- An underwater camera looks up through a notch in a bright yellow cover. This part must hide the notch's walls, so that no glare reaches the lens.
- Datum: axis of the notch's round end, x 0, y 0; deck underside z 0; bow toward −y.
- Deck, 15 mm thick: notch with a round end of radius 69 and straight sides at x ±69. The round edge has two 3.2 mm pilot holes, 18 mm deep, at z 7.5 and 18° each side of the centreline, for 4.2 × 16 tapping screws.
- Cover: notch half-width 70 at z 85, widening upward. Its crown stands at z 128 at y 0 and 118 at y −112. The notch's straight walls end at y −114 and round outward from there, at radius 85, to the bow at y −199.
- Camera: wide-angle, head 64 mm across, tilting about an axis at y −115, z −45. It sweeps a radius of 65.
- Load: only wash and handling.
- Sunlight and sea water.
- 40 a year.

This is a screen with hardly any load, so thin sheet is enough. Black ASA, 3 mm thick, stands up to sunlight and reflects little.

The shape is a U with one constant radius. It can be laser cut flat, about 552 mm long, and bent hot over a simple form. Outside it has the deck notch's radius of 69, so it sits against the deck and 1 mm inside the cover's lower edge. Inside, 66 mm leaves 34 mm beside the camera head.

The wall starts at the deck's underside. It is 126 mm high at the round end and slopes down to 100 mm along the 170 mm legs, so it stays below the cover's crown. The upper free corners have a radius of 25 mm. Two 4.5 mm holes, 18° each side of the centreline and 7.5 mm up, let screws bite into the middle of the deck's edge.

The camera sets the legs' length. When it looks straight up, its lens stands at y −115. Legs of 112 mm would end 3 mm behind it, and it would still see the cover's yellow walls where these round away, less than 45° off its axis. The line from the lens that just grazes this curve crosses a leg's inner face at about y −158, so legs of 170 mm hide it.

Each leg has a 4.5 mm hole at y −115, 7.5 mm up, for one more screw into the deck's edge. The deck's designer is asked for a pilot hole at each, 3.2 mm wide and 18 mm deep. A stubby screwdriver fits between the legs, and the screws' heads leave 30 mm beside the camera head.

The model, in OpenSCAD:

```openscad
// Bow cowl. Lines the notch, to keep glare from the camera when it looks up.
//
// The brief's datum, on the notch's axis at the deck's underside, lies at x 0, y -295, z 365 here.

$fn = 240;
eps = 0.1;

CLEAR = 4.5;  // M4, ISO 273, medium
DECK_T = 15;
DECK_Z = 365;
NOTCH_HALF = 70;
NOTCH_Y = -295;

// the legs reach past the lens and hide the cover's rounded walls
COWL_T = 3;
COWL_R = NOTCH_HALF - 1;
COWL_TOP = 491;
COWL_LEG = 170;
COWL_TIP = 465;
COWL_CORNER = 25;
COWL_FOOT_CORNER = 5;

COWL_SCREW_ANGLES = [72, 108];  // round the end
COWL_LEG_SCREW = 115;           // along each leg

// A round end with two straight legs, in plan.
module notch_plan(radius, leg) {
    translate([0, NOTCH_Y]) {
        circle(radius);
        translate([-radius, -leg]) square([2 * radius, leg]);
    }
}

// The cowl in side view, y across and z up: level over the round end, sloping down along the legs.
module cowl_side() {
    slope = atan((COWL_TOP - COWL_TIP) / COWL_LEG);
    tip_y = NOTCH_Y - COWL_LEG;
    hull() {
        translate([NOTCH_Y, DECK_Z])
            square([COWL_R + 1, COWL_TOP - DECK_Z]);
        translate([tip_y + COWL_FOOT_CORNER, DECK_Z + COWL_FOOT_CORNER])
            circle(COWL_FOOT_CORNER);
        translate([tip_y + COWL_CORNER, COWL_TIP + COWL_CORNER * (tan(slope) - 1 / cos(slope))])
            circle(COWL_CORNER);
    }
}

// A screw hole that runs outwards along +x through the wall.
module screw_hole(radius) {
    translate([radius - eps, 0, 0])
        rotate([0, 90, 0])
            cylinder(d = CLEAR, h = 2 * COWL_T);
}

// Two in the round end, then one in each leg.
module cowl_screws(radius, z) {
    translate([0, NOTCH_Y, z])
        for (a = COWL_SCREW_ANGLES)
            rotate([0, 0, a]) screw_hole(radius);
    translate([0, NOTCH_Y - COWL_LEG_SCREW, z])
        for (a = [0, 180])
            rotate([0, 0, a]) screw_hole(radius);
}

module cowl() {
    difference() {
        intersection() {
            translate([0, 0, DECK_Z - 1])
                linear_extrude(COWL_TOP - DECK_Z + 2)
                    difference() {
                        notch_plan(COWL_R, COWL_LEG + 1);
                        notch_plan(COWL_R - COWL_T, COWL_LEG + 2);
                    }
            rotate([90, 0, 90])
                linear_extrude(2 * COWL_R + 2, center = true)
                    cowl_side();
        }
        cowl_screws(COWL_R - COWL_T, DECK_Z + DECK_T / 2);
    }
}

cowl();
```
